Background: a robotic mower's drive wheel is moulded in glass-filled nylon and turned by a steel spindle. An insert is needed between them to carry the torque.

Requirements:
- Spindle: 11.96 mm diameter, with two flats 10 mm apart. The flats begin 13 mm short of the wheel's inner floor.
- Torque: 10 N m at peak, in both directions, reversing often.
- The wheel's socket will be moulded to the outline you choose, up to 30 mm across.
- A screw in the spindle's end holds the wheel on, so the insert takes no pull.
- The wheel must slip off by hand for service after seasons of wet grass.
- 8,000 a year.

If nylon sat directly on the spindle's two flats, 10 N m over 13 mm of length would press its edges with about 107 MPa, and the flats would soon wear loose. The insert has to spread that load.

A hexagon 22 mm across flats does so. Its six faces share the torque, and the pressure in the nylon falls to about 13 MPa at the ends of the faces. The corners have a 1.5 mm radius, so that the socket has no sharp notches to crack from.

The bore repeats the spindle's shape with 0.08 mm of play across both diameter and flats, enough to slide off by hand.

The section is the same over the whole 13 mm, with a bore that would otherwise need broaching. Pressing and sintering gives outline and bore in one stroke, and 8,000 a year carries the die. Stainless powder keeps it from rusting on to the spindle.

The part in OpenSCAD (millimetres):

```openscad
// Wheel hub.

$fn = 96;

SPINDLE_D = 12;
SPINDLE_FLATS = 10;
TRACK_D = SPINDLE_D - 0.04;
HUB_Y = [182, 195];
HUB_AF = 22;

eps = 0.01;

module hexagon(across_flats) {
    circle(d = across_flats / cos(30), $fn = 6);
}

module hub_bore(z0, z1) {
    translate([0, 0, z0])
        linear_extrude(z1 - z0)
            intersection() {
                circle(d = TRACK_D + 0.08);
                square([20, SPINDLE_FLATS + 0.08], center = true);
            }
}

module hub_outline() {
    offset(r = 1.5) offset(delta = -1.5) hexagon(HUB_AF);
}

module hub() {
    difference() {
        linear_extrude(HUB_Y[1] - HUB_Y[0]) hub_outline();
        hub_bore(-eps, HUB_Y[1] - HUB_Y[0] + eps);
    }
}

hub();
```
